This iron core turns the field of six coils into thrust, 100 N continuous and 210 N peak, as it travels over a row of magnets. The magnets are 40 mm long across the travel, at a 15 mm pitch and turned by 4 degrees; their tops, under a stainless sheet of 0.1 mm, lie 37.8 mm below the deck that the core hangs from, and they pull it down with 1,400 N. The coils are 22.5 mm high, with an eye of 6.5 x 40.4 mm and 18.5 mm wide outside. Six M4 screws reach 8 mm below the deck, at 0 and ±50 mm along and ±12 mm across, into three tapped steel bars of 10 x 5 x 37 mm. The deck is 165 mm long; 300 are built a year, without press tools.

The field in the core alternates, so it is a stack of 0.5 mm electrical steel sheets, 38 mm wide. All have one outline, which a laser cuts without a die.

Teeth at 12.5 mm, five sixths of the magnets' pitch, put 12 slots over 10 poles, and each second tooth carries a coil. A tooth is 5.4 mm wide, which leaves 0.55 mm to the coil's eye at each side for epoxy and play. At 37 mm high, the core hangs 0.8 mm above the magnets, and 0.7 mm above the sheet on them.

The slots cog every 2.5 mm, and the magnets' slant of 2.7 mm across the core evens that out. The core's two ends also cog; end teeth of 7.7 mm with a 3 x 0.9 bevel are there to cancel this, which needs a test.

Three T-slots hold the steel bars, so no thread is cut in laminations. They lie above teeth without coils, with 0.7 mm of play for the coating.

The model, in FreeCAD:

```python
"""Motor core."""

import FreeCAD as App
import Part
from FreeCAD import Vector


def row(count, pitch):
    return [(i - (count - 1) / 2) * pitch for i in range(count)]


SEAT_Z = 36
FLOOR_Z = 12
GUIDE_H = 24
DECK_Z = SEAT_Z + GUIDE_H
POLE = 15
MAGNET_L = 40
MAGNET_T = 4
IRON_T = 7
POCKET_DEPTH = 0.8
MAGNET_Z = FLOOR_Z + IRON_T - POCKET_DEPTH
AIR_GAP, TOOTH_PITCH, TOOTH_W, YOKE_H, CORE_W = 0.8, POLE * 5 / 6, 5.4, 12, MAGNET_L - 2
END_TOOTH_W, BEVEL_L, BEVEL_H = 7.7, 3, 0.9  # meant to make the forces on the two ends cancel; with the skew, 2.5 N of cogging should be left, still to be tested
CORE_L, CORE_H = 12 * TOOTH_PITCH - TOOTH_W + 2 * END_TOOTH_W, DECK_Z - MAGNET_Z - MAGNET_T - AIR_GAP
BAR_X = row(3, 4 * TOOTH_PITCH)
BAR_W = 10
BAR_T = 5
LIP_T = 2.5
NECK_W = 5
BAR_PLAY = 0.7  # the core's epoxy coat takes 0.3 of it


def slot(x, top, width, height):
    """A cutter across the core's whole width, centred on x and hanging down from top."""
    return Part.makeBox(width, CORE_W, height, Vector(x - width / 2, -CORE_W / 2, top - height))


half = [(CORE_L / 2 - BEVEL_L, -CORE_H), (CORE_L / 2, BEVEL_H - CORE_H), (CORE_L / 2, 0)]
outline = half + [(-x, z) for x, z in reversed(half)]
points = [Vector(x, -CORE_W / 2, z) for x, z in outline]
core = Part.Face(Part.makePolygon(points + points[:1])).extrude(Vector(0, CORE_W, 0))

cutters = [slot(x, -YOKE_H, TOOTH_PITCH - TOOTH_W, CORE_H) for x in row(12, TOOTH_PITCH)]
for x in BAR_X:  # T-slots, relieved for the screws' tips
    cutters.append(slot(x, 0, NECK_W, LIP_T + BAR_T + 1.2))
    cutters.append(slot(x, -LIP_T, BAR_W + BAR_PLAY, BAR_T + BAR_PLAY))

result = core.cut(cutters).removeSplitter()
Part.show(result)
```
